Each steering fin turns on a shaft that you're designing; 48 a year. Distances are from the hull's axis outward.

The reducer's output cup ends at 85 mm: a 2 mm floor with a 16 mm bore and eight M4 screws on a 12.5 mm radius. An encoder ring with a 34 mm bore sits from 93 to 96. Two ball bearings, 20 x 42 x 12, start at 99 and 137. A lip seal for a 20 mm shaft runs from 151 to 158, with oil inside and the sea outside. The fin begins at 178, and its boss is 29 mm thick.

At full speed the fin lifts with 290 N at 320 mm, and twists the shaft with 17 N m. It mustn't have any play, must always go on at its set angle (its slanted root keeps it from going on back to front), and must come off on deck. The housing has a pocket at 117 mm for a positive end stop.

Sea water and a seal lip call for 316 stainless, turned and ground. Bending is worst at the groove for the bearings' circlip, 149 mm out: 290 × 171 = 50 N m on 19 mm, or 74 MPa.

A key or flats would work loose under a load that keeps reversing. The fin sits on a 1:10 taper instead, 19 mm down to 15 over 40 mm, drawn on by an M6 screw in the end. With 6 kN it holds about 38 N m by friction, twice what the fin asks. It then sticks, and takes about 3 kN to free: the screw is captive in the fin, and backed out it jacks the fin off. A 6 mm cross hole at 185 mm takes a pin that sets the angle.

The bearing seats are ground to 20.01 mm. From the seal outward the shaft is 19.9 mm, so the bearings pass over the seal's track without scratching it.

Inside, a 34 mm flange carries the encoder ring and bolts to the reducer, centred by a short spigot. An 8 mm cross hole at 117 mm takes the stop pin.

The part in OpenSCAD (millimetres):

```openscad
// Fin stock.

$fn = 96;

stock_d = 20;  // DIN 254.
taper_start = 192;
taper_d = 19;
taper = 1 / 10;
stock_end = 232;
fin_pin_r = 185;
fin_pin = [6, 40];
cup_bolt_r = 12.5;
stock_bearing = [20, 42, 12];
// a ground k5 seat is so much larger than its bearing; the spigot has so much play in the reducer's cup
grip = 0.01;
bond = 0.03;

function taper_r(z) = (taper_d - taper * (z - taper_start)) / 2;

cup_z = 85;
stock_bearing_zs = [99, 137];
stock_seal_z = 151;
stock_flange_d = 34;
seal_track_d = stock_d - 0.1;  // within the lip seal's h11: the bearings slip over it untouched
stop_pin = [8, 32];
stop_pin_z = 117;
cup_bore = 16;
shoulder_d = 25;
edge = 0.5;

spigot_r = (cup_bore - bond) / 2;
flange_r = stock_flange_d / 2;
shoulder_r = shoulder_d / 2;
seat_r = (stock_d + grip) / 2;
flange_end = stock_bearing_zs[0] - 2;

stock_outside = [
    // spigot
    [spigot_r - edge, cup_z - 2],
    [spigot_r, cup_z - 2 + edge],
    [spigot_r, cup_z],
    // flange
    [flange_r - edge, cup_z],
    [flange_r, cup_z + edge],
    [flange_r, flange_end - edge],
    [flange_r - edge, flange_end],
    // bearing shoulder
    [shoulder_r, flange_end],
    [shoulder_r, stock_bearing_zs[0] - edge],
    [shoulder_r - edge, stock_bearing_zs[0]],
    // bearing seats
    [seat_r, stock_bearing_zs[0]],
    [seat_r, stock_seal_z],
    // seal track
    [seal_track_d / 2, stock_seal_z + 1],
    [seal_track_d / 2, taper_start - 1.5],
    // taper
    [taper_r(taper_start), taper_start],
    [taper_r(stock_end - 0.5), stock_end - 0.5],
    [taper_r(stock_end) - 0.5, stock_end]
];
stock_groove = [9.5, stock_bearing_zs[1] + stock_bearing[2], 1.3];  // DIN 471 for a shaft of 20

// Holes run down the Z of their place.
module plain(d, depth) {
    translate([0, 0, -depth])
        cylinder(d = d, h = depth + 1);
}

module tapped(m, depth, pitch) {
    plain(m - pitch, depth + 3 * pitch);
    plain(m, depth);
}

module groove(r, z, width) {
    translate([r, z])
        square([10, width]);
}

module turned_stock() {
    rotate_extrude()
        difference() {
            polygon(concat([[0, cup_z - 2]], stock_outside, [[0, stock_end]]));
            groove(stock_groove[0], stock_groove[1], stock_groove[2]);
        }
}

module fin_stock() {
    difference() {
        turned_stock();

        // stock thread
        translate([0, 0, stock_end])
            tapped(6, 17, 1);

        // cup screws
        for (a = [0 : 45 : 315])
            rotate([0, 0, -a])
                translate([0, cup_bolt_r, cup_z])
                    rotate([0, 180, 0])
                        tapped(4, 7.5, 0.7);

        // fin pin and stop pin
        for (hole = [[fin_pin_r, fin_pin[0]], [stop_pin_z, stop_pin[0]]])
            translate([0, stock_d / 2 + 0.2, hole[0]])
                rotate([-90, 0, 0])
                    plain(hole[1], stock_d + 1);
    }
}

fin_stock();
```
